Inside the header's auger drum, eight fingers turn on a fixed pin that lies off the drum's axis, so that they come out below and draw in above. Two webs hold that pin, one at each end.

Datum is the drum's axis. Each web is welded to a 27 mm hexagon bar on the axis, with one flat of the bar facing the pin. The pin is 25 in diameter, 448 long, and 45 mm off the axis. At one end it is welded on; at the other an M12 bolt goes through the web into the pin, so the fingers' holders can be slid on.

A jammed finger can load the pin with 2.8 kN at mid-length before the drive slips. A turning disc lies 20 mm beyond the pin's welded end, and another 30 mm beyond its bolted end. Make it one part for both ends, 200 a year.

Bending out of its plane is what the web must resist. With both ends held, 2.8 kN in the middle of 448 mm gives 157 N m at each. Beside the pin the web is about 52 mm wide. At 12 mm thick its modulus is 1,250 mm³ and the stress 126 MPa. At 6 mm it would be 500 MPa, beyond S355. The 12 mm also leave 8 mm to the turning disc at the welded end. At the bolted end they leave 18 mm, of which the bolt's head takes 11.5, so 6.5 mm stay free.

The outline is two arcs and their tangents: 30 mm radius round the bar, 26 mm round the pin. That leaves 14 mm of metal outside the hexagon's corners.

The hexagonal hole is 27.3 mm across flats, with a flat toward the pin. It sets the crank's angle without a jig and carries the torque by its shape, with the weld as a second hold.

Both webs have the 13.5 mm hole at 45 mm. One takes the bolt. All of it is a single laser cut.

The part in build123d (millimetres):

```python
"""Crank web."""

import math
from build123d import *

Z = Vector(0, 0, 1)
CUT = Mode.SUBTRACT
HEX = 27  # the bar on the axis is bright hexagon bar, EN 10278 h11, across flats
CLEAR = {6: 6.6, 8: 9, 12: 13.5}  # clearance holes, ISO 273 medium


def level(z):
    """Sketch plane for (x, y) at z."""
    return Plane.XY.offset(z)


def polar(r, degrees, centre=(0, 0)):
    return centre[0] + r * math.cos(math.radians(degrees)), centre[1] + r * math.sin(math.radians(degrees))


def corners(points, radii, closed=False):
    """Lines through the points, each corner rounded by its radius."""
    points, turns = [Vector(p) for p in points], []
    for k, p in enumerate(points):
        if not radii[k] or not closed and k in (0, len(points) - 1):
            turns.append((p, None, p))
            continue
        back, on = (points[k - 1] - p).normalized(), (points[(k + 1) % len(points)] - p).normalized()
        half = math.acos(back.dot(on)) / 2
        reach = radii[k] / math.tan(half)
        turns.append((p + back * reach, p + (back + on).normalized() * (radii[k] / math.sin(half) - radii[k]), p + on * reach))
    edges = []
    for k, (start, middle, end) in enumerate(turns):
        if middle is not None:
            edges.append(Edge.make_three_point_arc(start, middle, end))
        if (closed or k < len(turns) - 1) and (turns[(k + 1) % len(turns)][0] - end).length > 1e-6:
            edges.append(Edge.make_line(end, turns[(k + 1) % len(turns)][0]))
    return edges


def sketch(plane, points):
    """A closed outline of (u, v) or (u, v, corner radius) on a plane."""
    return Face(Wire(corners([plane.from_local_coords(p[:2]) for p in points], [p[2] if len(p) > 2 else 0 for p in points], True)))


def plate(plane, points, t, mode=Mode.ADD):
    extrude(sketch(plane, points), abs(t), dir=plane.z_dir * math.copysign(1, t), mode=mode)


def discs(plane, centres, d, t, mode=Mode.ADD):
    faces = [Face(Wire.make_circle(d / 2, Plane(plane.from_local_coords(c[:2]), plane.x_dir, plane.z_dir))) for c in centres]
    extrude(faces, abs(t), dir=plane.z_dir * math.copysign(1, t), mode=mode)


def hexagon(across_flats):
    return [polar(across_flats / math.sqrt(3), 60 * k) for k in range(6)]


def strands(wheels, grow=0):
    """The straight runs of a band round wheels (u, v, r) that are listed anticlockwise: start, end and outward normal of each.

    A wheel that lies on the band's back has a negative radius.
    """
    runs = []
    for a, b in zip(wheels, wheels[1:] + wheels[:1]):
        span = Vector(b[0] - a[0], b[1] - a[1])
        out = span.normalized().rotate(Axis.Z, -math.degrees(math.acos((a[2] - b[2]) / span.length)))
        runs.append((Vector(a[:2]) + out * (a[2] + grow), Vector(b[:2]) + out * (b[2] + grow), out))
    return runs


def loop(plane, wheels, grow=0):
    """The closed line of that band."""
    runs, edges = strands(wheels, grow), []
    for (start, end, out), (again, _, next_out), wheel in zip(runs, runs[1:] + runs[:1], wheels[1:] + wheels[:1]):
        half = math.degrees(math.atan2(out.cross(next_out).Z, out.dot(next_out))) % 360 / 2 - 180 * (wheel[2] < 0)
        middle = Vector(wheel[:2]) + out.rotate(Axis.Z, half) * (wheel[2] + grow)
        start, end, middle, again = (plane.from_local_coords(p) for p in (start, end, middle, again))
        edges += [Edge.make_line(start, end), Edge.make_three_point_arc(end, middle, again)]
    return Wire(edges)


PAD_T = 12
FINGER_THROW = 45
FINGER_PHASE = 270

pin = polar(FINGER_THROW, FINGER_PHASE)
with BuildPart() as web:
    extrude(Face(loop(level(0), [(0, 0, 30), (*pin, 26)])), PAD_T, dir=Z)
    plate(level(0), hexagon(HEX + 0.3), PAD_T, CUT)
    discs(level(0), [pin], CLEAR[12], PAD_T, CUT)

result = web.part
```
